Service access to a quadcopter's power board is through the belly, behind this cover. Datum: middle of the cover, X toward the tail, Y sideways, in mm.

- It closes an opening of 136 × 58 mm. The belly round it slopes away by 1° on each side of the centreline.
- Ribs in the shell take 2.2 mm screws at x −60, 4 and 50, y ±33.
- The payload frame's rear feet bear on the cover at (−20, ±33). Their 2.9 mm screws pass through into the shell, and each foot carries up to 15 N. The frame passes 1.2 mm below the cover's face, with 16 mm damper eyes at (−46, ±13), a 4 mm bar between them and another running forward from each.
- An M8 panel socket sits at (−18, 0).
- Cooling air needs at least 300 mm² of opening round (−48, 0). A mesh is bonded inside.
- It faces rain, dust and sunlight.

A flat plate is enough here, provided it beds properly on a belly that isn't flat. I mould it in ASA, 1.8 mm thick and 150 × 76 mm, so it overlaps the opening by 7 mm at the ends and 9 mm at the sides. The underside of that rim follows the 1° slopes, so the screws don't bend the plate.

The payload's feet land on the overlap, at y 33 where the opening ends at 29. Their load therefore goes straight into the shell, and the plate is only clamped.

Air passes through seven slots at 4 mm pitch, and the narrow bars between them support the mesh. Slots 2 mm wide inside a 30 mm circle would open about 340 mm², but the payload frame would hide about 140 mm² of that, which leaves some 200 mm² clear where 300 is needed. So the middle five slots are 2.4 mm wide and run from x −65 to −30, which leaves about 330 mm² clear. The outer two lie under the frame, and I don't count them. To be bonded all round, the mesh has to reach from x −67 to −28, so I ask its designer for a piece of 39 × 36 mm. The outside carries low raised ribs and a pad, 0.6 mm high. Everything faces along one pull, so the mould needs no slides.

The model, in CadQuery:

```python
"""Belly cover."""

from math import radians, sqrt, tan
import cadquery as cq

SIDES = (1, -1)  # left, right
CLEAR = {2.2: 2.5, 2.9: 3.3}
DRAFT = 1
SLOPE = tan(radians(DRAFT))
WALL = 1.8
LENGTH, WIDTH = 150, 76
OPENING = (136, 58)
SCREWS = [(-60, 33), (4, 33), (50, 33)]
MOUNT_REAR_BOLT = (-20, 33)
VENT_X = -48
VENT_R = 15
VENT_SLOT, VENT_SLOT_X = (35, 2.4), -47.5  # the middle five, which reach out past the payload frame
PAYLOAD_SOCKET_AT = (-18, 0)
PAYLOAD_SOCKET_D = 8


def level(z):
    return cq.Workplane("XY", origin=(0, 0, z))


def panel_plate(length, width, opening, screws):
    """A flat cover with a rim that beds on the drafted shells, and its edge screws."""
    cut = 7
    plate = (
        level(-1)
        .rect(length, width)
        .extrude(WALL + 1)
        .edges("|Z")
        .chamfer(cut)
        .edges("|Z")
        .fillet(3)
    )
    rim = (
        cq.Workplane("YZ", origin=(-length / 2 - 1, 0, 0))
        .polyline([(-60, -60 * SLOPE), (0, 0), (60, -60 * SLOPE), (60, -3), (-60, -3)])
        .close()
        .extrude(length + 2)
    )
    recess = level(-2).rect(*opening).extrude(2).edges("|Z").fillet(3)
    holes = (
        level(-2)
        .pushPoints([(a, s * b) for a, b in screws for s in SIDES])
        .circle(CLEAR[2.2] / 2)
        .extrude(5)
    )
    return plate.cut(rim).cut(recess).cut(holes)


cover = panel_plate(LENGTH, WIDTH, OPENING, SCREWS)

raised = (
    cq.Workplane("XY", origin=(36, 0, WALL))
    .placeSketch(cq.Sketch().rect(62, 18).vertices().fillet(3))
    .extrude(0.6, taper=20)
)
long_ribs = (
    level(WALL)
    .pushPoints([(28, s * y) for y in (13, 17) for s in SIDES])
    .rect(78, 1.4)
    .extrude(0.6, taper=10)
)
vent_ribs = (
    level(WALL)
    .pushPoints([(VENT_X, 4 * k + 2) for k in range(-5, 5)])
    .rect(2 * VENT_R + 8, 1.2)
    .extrude(0.6, taper=10)
)
cover = cover.union(raised).union(long_ribs).union(vent_ribs)

vent_slots = (
    level(-1)
    .pushPoints([(VENT_SLOT_X, 4 * k) for k in range(-2, 3)])
    .rect(*VENT_SLOT)
    .extrude(4)
    .edges("|Z")
    .fillet(0.9)
)
end_slots = (
    level(-1)
    .pushPoints([(VENT_X, 4 * k) for k in (-3, 3)])
    .rect(2 * sqrt(VENT_R ** 2 - (4 * 3) ** 2), 2)
    .extrude(4)
    .edges("|Z")
    .fillet(0.9)
)
mount_holes = (
    level(-2)
    .pushPoints([(MOUNT_REAR_BOLT[0], s * MOUNT_REAR_BOLT[1]) for s in SIDES])
    .circle(CLEAR[2.9] / 2)
    .extrude(5)
)
socket = (
    level(-2)
    .pushPoints([PAYLOAD_SOCKET_AT])
    .circle((PAYLOAD_SOCKET_D + 0.2) / 2)
    .extrude(5)
)

result = cover.cut(vent_slots).cut(end_slots).cut(mount_holes).cut(socket)
```
